A welding robot stands on a pedestal made of a foot plate, a top plate and the upright between them. This brief is for the upright. Heights count from the floor, other positions from the pedestal's vertical centre line.

- Foot plate: 465 mm square, upper face at 19.05 mm. Top plate: 290 mm square, lower face at 420.95 mm. Both are mild steel.
- Four M16 threads pass through the top plate at ±125, ±125 mm; they stay clear.
- Each plate has two 7 mm holes, at (75, 75) and (-75, -75) mm, which must open inside the upright.
- Steady load: 900 N m of tilt in any direction. The top may lean by 0.1 mrad at most, as the robot reaches 2 m.
- Rare overrun: 7,000 N m of tilt and 3,000 N m of twist, without yielding.
- Dry workshop, with spatter.
- 1,000 a year.

Stiffness decides here, not strength. The load tilts from any side and also twists, so I take a closed square tube. It is stock S235, which welds well to the plates, and needs only two square saw cuts at 401.9 mm, the gap between the plates.

A 150 mm tube with a 6.3 wall would lean about 0.14 mrad, and its inside would miss the 7 mm holes. The 203.2 mm tube with a 6.35 wall has a second moment of 30.5 million mm⁴. It leans 900,000 × 402 / (206,000 × 30.5 million) = 0.058 mrad. Its inside, 190.5 across, takes in the holes, and its outside stays clear of the M16 threads with room for a weld all round.

In an overrun the corners see about 31 MPa when the tilt is diagonal, and the twist adds 6 MPa of shear. S235 yields at 235. The corners are left as the tube comes. They are drawn at 20 mm; stock tube has at most three walls, 19 mm, and a tighter corner only adds stiffness.

CAD program (FreeCAD, mm):

```python
"""Column. Its lower end is at z = 0, which is 19.05 above the floor, on the foot plate."""

import FreeCAD as App
import Part
from FreeCAD import Vector

PEDESTAL_H = 440
SLAB = 19.05
COLUMN_W = 203.2
COLUMN_WALL = 6.35
COLUMN_R = 20


def rounded_bar(width, radius, height):
    bar = Part.makeBox(width, width, height, Vector(-width / 2, -width / 2, 0))
    corners = [
        e for e in bar.Edges
        if abs(e.Vertexes[0].Point.z - e.Vertexes[-1].Point.z) > height / 2
    ]
    return bar.makeFillet(radius, corners)


height = PEDESTAL_H - 2 * SLAB
outer = rounded_bar(COLUMN_W, COLUMN_R, height)
inner = rounded_bar(COLUMN_W - 2 * COLUMN_WALL, COLUMN_R - COLUMN_WALL, height)

result = outer.cut(inner)
Part.show(result)
```
